A treadmill stands between two floor rails of a frame with handrails. This part ties treadmill and frame together, so that a patient who holds the rails while the belt drags at the feet cannot push them apart.

- Rails: inner faces 640 mm apart.
- One M8 x 80 screw comes through each rail, which is 60 mm thick, on an axis 21 mm above the floor. The rails are hollow; a sleeve welded into each, 14 mm outside and 9 mm inside, takes the clamping.
- Two steel lugs, 6 mm thick, hang from the treadmill 574 mm apart, centre to centre, symmetrical between the rails.
- Load: 360 N along the walking direction, shared by both ends.
- Room: between the floor and the treadmill's underside, 48 mm up.
- One per machine, 60 a year.

One straight bar from rail to rail does the job: 16 mm round S235, sawn to 639 mm. The treadmill goes between the rails with the bar already welded in. At 640 mm the bar would fill the gap exactly, and paint or a saw cut half a millimetre long would jam it. The screws close the 1 mm of play and clamp the rails against the bar's ends: they draw each rail in by 0.5 mm, which takes about 400 N, little for an M8.

The bar is welded into both lugs. Outside each lug 29.5 mm stand free, so the bending is 180 x 29.5 = 5,310 N mm. Round an 8 mm thread the section has 377 mm3, which gives 14 MPa. The thread sets the diameter: 16 mm leaves 4 mm of steel round it, 12 mm would leave 2.

Each screw reaches 20 mm into the bar. The threads are 24 mm deep in 30 mm holes, so it never bottoms. They are tapped after welding, which keeps heat and spatter out of them.

The model, in CadQuery:

```python
"""Tie rod. x runs from rail to rail; the origin is the middle of the bar's axis, 21 mm above the floor."""

import math
import cadquery as cq


def tan(a): return math.tan(math.radians(a))


TUBE = 60
RAIL_X = 350
RAIL_IN = RAIL_X - TUBE / 2
TIE_D = 16
TIE_END = RAIL_IN - 0.5                              # play to go between the rails; the screws close it
TAP = 8
PITCH = 1.2
TAP_DEPTH = 24
DRILL_DEPTH = 30
TAP_DRILL = TAP - PITCH

tapped_hole = (
    cq.Workplane("XY")
    .polyline([
        (TIE_END, 0),
        (TIE_END, TAP / 2),
        (TIE_END - TAP_DEPTH, TAP / 2),
        (TIE_END - TAP_DEPTH, TAP_DRILL / 2),
        (TIE_END - DRILL_DEPTH, TAP_DRILL / 2),
        (TIE_END - DRILL_DEPTH - TAP_DRILL / 2 / tan(59), 0),
    ])
    .close()
    .revolve(360, (0, 0, 0), (1, 0, 0))
)

result = (
    cq.Workplane("YZ")
    .circle(TIE_D / 2)
    .extrude(TIE_END, both=True)
    .cut(tapped_hole)
    .cut(tapped_hole.mirror("YZ"))
)
```
